Each finger of a small robotic hand turns on a knuckle behind the palm. This part stands on the palm's back and holds one end of the knuckle; a second cheek supports the other end.

Datum: the palm's back face, at a 2.2 mm screw hole; "up" is toward the fingertip.
- The palm is 4.5 thick. It has two openings, 4.8 square, centred 5.5 above and 5.5 below the hole. The lower one has 1.5 mm corner radii; the upper one takes a square corner.
- Knuckle axis: 9.5 behind the palm, 4 up, across the finger. A bush with a 7.5 mm flange is drawn against this part's face by an M2.5 screw that reaches 5.2 past the flange.
- A rod end, 6.6 across, swings behind the knuckle in this part's layer, at a radius of 11.
- Load: up to about 70 N from the rod, mostly along the palm.
- 1,200 a year.

A flat plate on edge is stiff along the palm, where the 70 N acts, so I laser-cut this from 4.5 mm acrylic, with a jig for the tapped hole.

Two tabs pass through the palm. The upper is 4.5 wide and takes the thrust. The lower is only 2.2 wide: a 4.5 tab would foul the 1.5 mm corner radii of its opening, and this one only has to keep the cheek from turning. Both have 0.5 mm lead-ins. Between them a T-slot holds a square M2 nut, so the fixing screw pulls on steel and not on a thread in the sheet's edge.

The knuckle screw goes into an M2.5 thread through the full 4.5 mm. The plate ends 4 mm behind the axis. That seats the whole 7.5 flange, and it stays clear of the rod end, which comes no nearer than 11 − 3.3 = 7.7 mm.

The model, in OpenSCAD:

```openscad
/* Tab cheek. x runs backward from the palm's front face and y up; the brief's datum, on the palm's back face at the screw hole, is at x = 4.5, y = 0, in the middle of the sheet (z = 2.25). */

$fn = 96;
eps = 0.01;

SHEET = 4.5;  // black cast acrylic
CUT_PLAY = 0.3;  // between two cut edges
LEAD_IN = 0.5;
M2_5 = 2.5;
CUT_CLEAR = 2.4;  // slots and cut holes for an M2 screw
SQUARE_NUT = 4;  // M2, DIN 562: across flats
KNUCKLE = [14, 4];
FINGER_TABS = [5.5, 4.5];  // from the cheek's screw, wide
LOW_TAB = 2.2;  // the lower tab only clocks its cheek, and fits between the round corners; the upper one takes the thrust
NUT_DEPTH = 2.5;  // T-slot, from the palm's face
NUT_POCKET = 2;
BOLT_DEPTH = 6.5;
TAB_CHEEK = [[SHEET, -9, 0], [7.5, -9, 2], [18, 0, 5], [18, 8, 3.5], [SHEET, 9, 0]];  // x, y, corner radius

function heading(a, b) = atan2(b[1] - a[1], b[0] - a[0]);

// Arc at corner c of a convex, counterclockwise outline, between its neighbours a and b
function round_corner(a, c, b, steps = 24) =
    let (
        r = c[2],
        start = heading(a, c),
        turn = (heading(c, b) - start + 720) % 360,
        inward = start + turn / 2 + 90,
        centre = [c[0], c[1]] + r / cos(turn / 2) * [cos(inward), sin(inward)]
    )
    r == 0
        ? [[c[0], c[1]]]
        : [for (i = [0 : steps])
            let (angle = start - 90 + turn * i / steps)
            centre + r * [cos(angle), sin(angle)]];

module outline(corners) {
    n = len(corners);
    polygon([
        for (i = [0 : n - 1])
            each round_corner(corners[(i + n - 1) % n], corners[i], corners[(i + 1) % n])
    ]);
}

// A tab that passes through a plate toward -y, with a lead-in.
module tab(width, length = SHEET) {
    polygon([
        [-width / 2, eps],
        [-width / 2, -length + LEAD_IN],
        [-width / 2 + LEAD_IN, -length],
        [width / 2 - LEAD_IN, -length],
        [width / 2, -length + LEAD_IN],
        [width / 2, eps]
    ]);
}

// Room for a bolt and its nut, running along +y from the face that the plate stands on.
module t_slot() {
    nut_width = SQUARE_NUT + CUT_PLAY;
    translate([-CUT_CLEAR / 2, -eps])
        square([CUT_CLEAR, BOLT_DEPTH + eps]);
    translate([-nut_width / 2, NUT_DEPTH])
        square([nut_width, NUT_POCKET]);
}

module tab_foot() {
    translate([SHEET, 0]) rotate(-90) children();
}

// A cheek with two tabs and a T-slot at its foot.
module cheek_sketch() {
    out = FINGER_TABS[0];
    width = FINGER_TABS[1];
    difference() {
        union() {
            outline(TAB_CHEEK);
            tab_foot() {
                translate([-out, 0]) tab(width);
                translate([out, 0]) tab(LOW_TAB);
            }
        }
        tab_foot() t_slot();
    }
}

difference() {
    linear_extrude(height = SHEET) cheek_sketch();
    translate([KNUCKLE[0], KNUCKLE[1], -eps])
        cylinder(d = M2_5, h = SHEET + 2 * eps);
}
```
